Lower plate of a quadcopter's centre box; 150 a year. Millimetres from the centre, x right, y aft.

- Arm hinge blocks: fold pins at (±152.1, -217.3) and (±190, 246.8), arms pointing outward at 38° to x. Each has M3 threads 31 and 42 inboard of its pin, ±10.5 across, and 3 mm dowels 36.5 inboard, ±11 across. Stop 10 short of the pins, and there stay within 25 of the arm's line.
- Web tabs, 10 x 1: x ±100 at y -162, 18, 198; y -219 and 248.5 at x ±54.
- M3 screws: spacers (±107; ±113, ±137), gimbal posts (±51; -213, -107), power board (±42; -62, 26), speed controllers (±74; ±86, ±138), radios (0; 66, 94, 136, 164), video sender (-50; -194, -166).
- Leads drop between (-20, -180) and (22, -146).

Rotors lift 41 N each, up to 378 beyond the pins. Controllers shed 5 W each. Spray below.

The plate ties four arms together and carries away 20 W, so it is aluminium: 6061-T6 sheet, cut by laser. The bonded webs give the box its depth, which lets the sheet be 1 mm thick.

The outline is 228 mm wide at the waist, with an ear toward each arm, 38 mm wide at its end. Each ear stops 14.5 mm short of its fold pin, clear of the pin's head and of the folded arm.

The dowels set each arm's heading, so their holes are reamed to 3.04 mm, while the M3 holes have 3.4 mm and only clamp. The tab slots are 10.2 x 1.2 mm, which leaves 0.1 mm all round for adhesive.

Twenty windows between the screw rows take out weight and leave diagonal strips. Their corners are rounded to 5 mm. One more window, 56 x 66 mm, lets the gimbal and video leads through.

CAD program (build123d, mm):

```python
"""Bottom plate."""

import math
from build123d import *

SIDES = (-1, 1)


def tan(angle):
    return math.tan(math.radians(angle))


def square(x, y):
    """Four points about the origin."""
    return [(sx * x, sy * y) for sy in SIDES for sx in SIDES]


def both_sides(half):
    """An outline from its right half."""
    return [*half, *[(-x, *rest) for x, *rest in half[::-1] if x]]


def spot(place, *point):
    """Where a point of a placed piece lies."""
    return tuple((place * Pos(*point)).position)


CLEAR = {2: 2.4, 2.5: 2.9, 3: 3.4, 4: 4.5}
ROTOR_XY, ARM_Z, ARM_ANGLE = 450, 297, 38
FRONT_ARM, REAR_ARM = 378, 330  # fold pin to rotor axis
CORNERS = [(-1, -1), (1, -1), (1, 1), (-1, 1)]
HEADINGS = [180 + ARM_ANGLE, -ARM_ANGLE, ARM_ANGLE, 180 - ARM_ANGLE]
TIPS = [Pos(sx * ROTOR_XY, sy * ROTOR_XY, ARM_Z) * Rot(0, 0, a) for (sx, sy), a in zip(CORNERS, HEADINGS)]
ROOTS = [tip * Pos(-length, 0, 0) for tip, length in zip(TIPS, (FRONT_ARM, FRONT_ARM, REAR_ARM, REAR_ARM))]
BLOCK_H = 40
BLOCK_SCREWS = [(x, s * 10.5) for x in (-42, -31) for s in SIDES]
BLOCK_DOWELS, DOWEL, DOWEL_PLAY = [(-36.5, s * 11) for s in SIDES], (3, 6), 0.04  # ISO 2338; they set the arm's heading
PLATE_T, PLATE_HALF, EAR_HALF, EAR_X = 1, 114, 19, -14.5
FLOOR_Z = ARM_Z - BLOCK_H / 2
WEB_X = 100
WEB_Y = (-219, 248.5)
SIDE_TABS, END_TABS, TAB_L, TAB_PLAY = (-162, 18, 198), (-54, 54), 10, 0.2
BOTTOM_WINDOWS = [[(62, -208), (93, -208), (93, -160), (62, -160)], [(10, -131), (44, -131), (44, -72)], [(52, -62), (52, 34), (92, -14)], [(50, -76), (93, -76), (93, -25)],
                  [(93, -3), (93, 76), (28, 76)], [(9, 36), (46, 36), (9, 84)], [(20, 86), (58, 86), (58, 140)], [(9, 88), (56, 152), (9, 152)],
                  [(22, 160), (93, 160), (93, 234)], [(10, 160), (88, 241), (10, 241)]]  # right half
BELLY_WINDOW = (56, 66)
BELLY_WINDOW_Y = -172
WINDOW_R = 5
LEG_KNEE = (146, 125, 264)
CLAMP_X = 107
CLAMP_SCREWS = [(0, -12), (0, 12)]
BOARD_Y = -18
BOARD_SCREWS = square(42, 44)
ESC_AT = (74, 112)
ESC_SCREWS = [(-26, 0), (26, 0)]
RADIO_Y = 80
ENCODER_Y = 150
SENDER_AT = (-50, -180)
UNIT_SCREWS = [(0, -14), (0, 14)]
GIMBAL_AT = (0, -160, 100)
HANGERS = square(51, 53)


def rounded(corners):
    """A face through corners (x, y, radius)."""
    with BuildSketch() as outline:
        Polygon(*[c[:2] for c in corners], align=None)
        for x, y, r in corners:
            if r:
                fillet(outline.vertices().sort_by_distance((x, y, 0))[0], r)
    face = outline.sketch.face()
    return face if face.normal_at().Z > 0 else -face


def shifted(points, x, y):
    return [(px + x, py + y) for px, py in points]


def cut_circles(holes):
    for points, d in holes:
        with Locations(*points):
            Circle(d / 2, mode=Mode.SUBTRACT)


def plate_outline():
    def flank(root):
        x, y, _ = spot(root, EAR_X, EAR_HALF * (1 if root is ROOTS[1] else -1), 0)
        return [(x, y, 3), (PLATE_HALF, y - math.copysign((x - PLATE_HALF) * tan(ARM_ANGLE), y), 20)]
    front, rear = spot(ROOTS[1], EAR_X, -EAR_HALF, 0), spot(ROOTS[2], EAR_X, EAR_HALF, 0)
    return rounded(both_sides([(*front[:2], 3), *flank(ROOTS[1]), *flank(ROOTS[2])[::-1], (*rear[:2], 3)]))


def windows(halves):
    return [rounded([(s * x, y, WINDOW_R) for x, y in half]) for half in halves for s in SIDES]


def in_plan(places, points):
    return [spot(place, x, y, 0)[:2] for place in places for x, y in points]


ESCS = [Pos(sx * ESC_AT[0], sy * ESC_AT[1], FLOOR_Z) * Rot(0, 0, 90 * sy) for sx, sy in CORNERS]
CLAMPS = [Pos(sx * CLAMP_X, sy * LEG_KNEE[1], LEG_KNEE[2]) for sx, sy in CORNERS]
SPACERS = in_plan(CLAMPS, CLAMP_SCREWS)
TAB_SLOTS = [*[Pos(s * WEB_X, y) * Rot(0, 0, 90) for s in SIDES for y in SIDE_TABS], *[Pos(x, y) for y in WEB_Y for x in END_TABS]]
HANGER_XY = shifted(HANGERS, *GIMBAL_AT[:2])
UNIT_XY = [*shifted(UNIT_SCREWS, 0, RADIO_Y), *shifted(UNIT_SCREWS, 0, ENCODER_Y)]
FRAME_HOLES, DOWEL_XY = [*in_plan(ROOTS, BLOCK_SCREWS), *SPACERS], in_plan(ROOTS, BLOCK_DOWELS)
BOTTOM_HOLES = [([*FRAME_HOLES, *HANGER_XY, *shifted(BOARD_SCREWS, 0, BOARD_Y), *in_plan(ESCS, ESC_SCREWS), *UNIT_XY, *shifted(UNIT_SCREWS, *SENDER_AT)], CLEAR[3]),
                (DOWEL_XY, DOWEL[0] + DOWEL_PLAY)]


def cut_tab_slots():
    with Locations(*TAB_SLOTS):
        Rectangle(TAB_L + TAB_PLAY, PLATE_T + TAB_PLAY, mode=Mode.SUBTRACT)


with BuildPart() as plate:
    with BuildSketch():
        add(plate_outline())
        add(windows(BOTTOM_WINDOWS), mode=Mode.SUBTRACT)
        with Locations((0, BELLY_WINDOW_Y)):
            RectangleRounded(*BELLY_WINDOW, WINDOW_R, mode=Mode.SUBTRACT)
        cut_tab_slots()
        cut_circles(BOTTOM_HOLES)
    extrude(amount=PLATE_T)

result = plate.part
```
